A plastic roof and a sensor pod sit above a sweeper's hopper. On each side they are screwed to a stainless rail, which must be held up from the hopper's flat lid.

- Datum: the lid's top, at the support's rear end. The lid is stainless steel, 4 mm thick.
- The rail's underside is 116 mm above the datum and rises forward at 2.5°. It runs from 100 mm behind the datum to 710 mm ahead. It is up to 58 mm wide, and its outer edge reaches up to 21 mm over the cable hoops.
- The blower's casing lies on the inner side and cable hoops on the outer; the gap between them is 55 mm wide.
- Loads: 1 kN downward if a fitter leans on the roof, and 200 N sideways.
- Damp and dusty under the roof.
- Two per machine, 80 a year.

The rail is long and the gap narrow, so an upright plate suits better than separate posts. It is laser-cut from 4 mm stainless 304, the same metal and thickness as the lid, and welded along both edges.

The plate is 700 mm long. Its upper edge follows the rail, from 116 mm at the rear to 146 at the front, so no packing is needed under the slope.

Straight down, 1,000 N on the narrowest section, 420 × 4 mm, is only 0.6 MPa. But the plate stands 32 mm from the casing, and the rail's outer edge lies up to 42 mm outside the plate's middle. A fitter who leans there bends the plate with 42 N·m, which is 38 MPa on the same section. Sideways, 200 N at the tall end makes 29 N·m at the foot. Spread over the length, that is 16 MPa. Even together they stay far below the 200 MPa or so at which 304 yields.

Four 70 mm holes in a row take out about half a kilogram. They lie at mid-height, away from both welds, and leave 420 mm of plate between and beside them.

CAD program (OpenSCAD, mm):

```openscad
// Roof web, drawn flat: x runs forward and y up, both from the machine's origin. The brief's datum is at x = 700, y = 1180.

$fn = 96;
eps = 0.01;

WALL_ROOF = 5.5;  // as formed
POD_SLOPE = 2.5;
POD = [300, 1296];  // the flat of the roof, under the pod's rear edge
ROOF_RAIL = POD + (WALL_ROOF + 12) * [sin(POD_SLOPE), -cos(POD_SLOPE)];
HOPPER_Z = 1176;
HOPPER_TOP_T = 4;
LID_Z = HOPPER_Z + HOPPER_TOP_T;

function top(y) = ROOF_RAIL[1] + (y - ROOF_RAIL[0]) * tan(POD_SLOPE);

// A flat piece on z = 0 with round holes [x, y, d].
module plate(corners, thickness, bores = []) {
    difference() {
        linear_extrude(thickness)
            polygon(corners);
        for (b = bores)
            translate([b[0], b[1], -eps])
                cylinder(d = b[2], h = thickness + 2 * eps);
    }
}

plate(
    [[700, LID_Z], [1400, LID_Z], [1400, top(1400)], [700, top(700)]],
    4,
    [for (y = [800, 960, 1120, 1280]) [y, LID_Z + 62, 70]]
);
```
